On a ride-on floor scrubber the hand wheel's shaft rises from a pedestal with a flat top of about 96 × 136 mm, its edges rounded at 9.5 mm. Shaft and top lean 16° back, so the top falls towards the rider. The bearing housing there needs a cover that keeps splashes and fingers out; 150 a year.

Measured up the shaft from the pedestal's top, the housing has a flange 69.9 mm across and 5 mm thick, with screw heads up to 7.8 mm, and a 42 mm barrel up to 44 mm. The wheel's hub turns above it: a 69.9 mm flange with its underside at 53 mm and its top at 59. On it lies the wheel, whose rim hangs down to 56.5 mm. The cover stands on a rubber seal that is squeezed to 3.4 mm. Two M5 screws from above find threads under the pedestal's top, 48 mm ahead of the shaft and 45 mm behind it. Riders lean on it now and then.

Nothing loads this cover but a hand, and 150 a year don't pay for a mould, so it is printed in PETG, which is tough and doesn't mind water.

It prints standing on its foot. The outside widens upward by 13°, and inside a cone narrows at 43° from the flange's room to a 44 mm hole round the barrel. Both slopes print without support, and the thick body takes a leaning rider.

The top has a round recess. The hub's flange turns in it with 2 mm around and at least 3 mm below, and the rim stands 2 mm above the flange's underside, so splashes have no straight way in.

They can still run in. The top falls 16° to the rear, so water that lands ahead of the recess runs into it, and would cross a flat floor and go down the 44 mm hole onto the bearing. So the recess's floor is sunk by 4 mm as a gutter, all but a 3 mm wall left standing round the hole, and the water runs round that wall to the rear. There two 4 mm holes lead it out, 12 mm to either side of the middle and so clear of the rear screw. They start 0.5 mm under the gutter's floor, fall with the top, and are small enough to print without support. Between them a puddle about half a millimetre deep stays behind, far below the wall's top.

Two 10.5 mm wells lead the screws down to seats at 7 mm. There they clamp only 3.6 mm of foot, right above the seal, instead of squeezing the cover's full height. But water that stood on the heads in open wells could creep down the screws through the seal, so each well is shut by a plug: 10 mm of closed-cell EPDM cord, 12 mm thick, pushed in flush with the top before the wheel goes on. It is soft enough to seal on the printed ridges, and a hook pulls it out again.

The part in CadQuery (millimetres):

```python
"""Column cowl."""

import cadquery as cq

CLEAR = {3: 3.4, 4: 4.5, 5: 5.5, 6: 6.6, 8: 9, 10: 11}  # ISO 273 clearance holes
FAR = 2000  # past the whole machine
COLUMN_D = 42
COLUMN_FLANGE = 69.85
HUB_LIP = 6
COWL_PLAN, COWL_HEIGHT, COWL_SCREWS = [(41, -62, 14), (41, 56, 14)], 55, [(0, -48), (0, 45)]
COWL_Z = 3.4
COWL_SEAT = 7
COWL_GUTTER = (4, 3)  # its depth, and the wall left standing between it and the barrel's hole
COWL_DRAIN = (4, 12)  # diameter, and how far to either side of the middle
WHEEL_HUB = (59, 80)


def outline(z, grow):
    """The cowl's rounded plan at height z, with all its sides moved outward by grow."""
    (side, front, radius), (_, rear, _) = COWL_PLAN
    return (
        cq.Sketch()
        .rect(2 * (side + grow), rear - front + 2 * grow)
        .vertices()
        .fillet(radius + grow)
        .moved(cq.Location((0, (front + rear) / 2, z)))
    )


flange, barrel, top = COLUMN_FLANGE / 2 + 1, COLUMN_D / 2 + 1, WHEEL_HUB[0] - HUB_LIP - 3
(depth, wall), (drain, aside) = COWL_GUTTER, COWL_DRAIN
gutter = top - depth

cowl = (
    cq.Workplane("XY")
    .placeSketch(outline(COWL_Z, 1), outline(COWL_HEIGHT, 13))
    .loft(ruled=True)
    .faces(">Z")
    .edges()
    .chamfer(5)
)

bore = (
    cq.Workplane("XZ")
    .polyline([
        (0, 0),
        (flange, 0),
        (flange, 10),
        (barrel, 25),
        (barrel, top),
        (barrel + wall, top),
        (barrel + wall, gutter),
        (flange + 1, gutter),
        (flange + 1, COWL_HEIGHT),
        (0, COWL_HEIGHT),
    ])
    .close()
    .revolve(360, (0, 0, 0), (0, 1, 0))
)

screws = cq.Workplane("XY").pushPoints(COWL_SCREWS).circle(CLEAR[5] / 2).extrude(FAR)
# a plug of rubber cord shuts each well
wells = cq.Workplane("XY", origin=(0, 0, COWL_SEAT)).pushPoints(COWL_SCREWS).circle(10.5 / 2).extrude(FAR)
# from the gutter out through the rear
drains = (
    cq.Workplane("XZ", origin=(0, barrel + wall + 5, 0))
    .pushPoints([(x, gutter - 0.5 + drain / 2) for x in (-aside, aside)])
    .circle(drain / 2)
    .extrude(-FAR)
)

result = cowl.cut(bore).cut(screws).cut(wells).cut(drains)
```
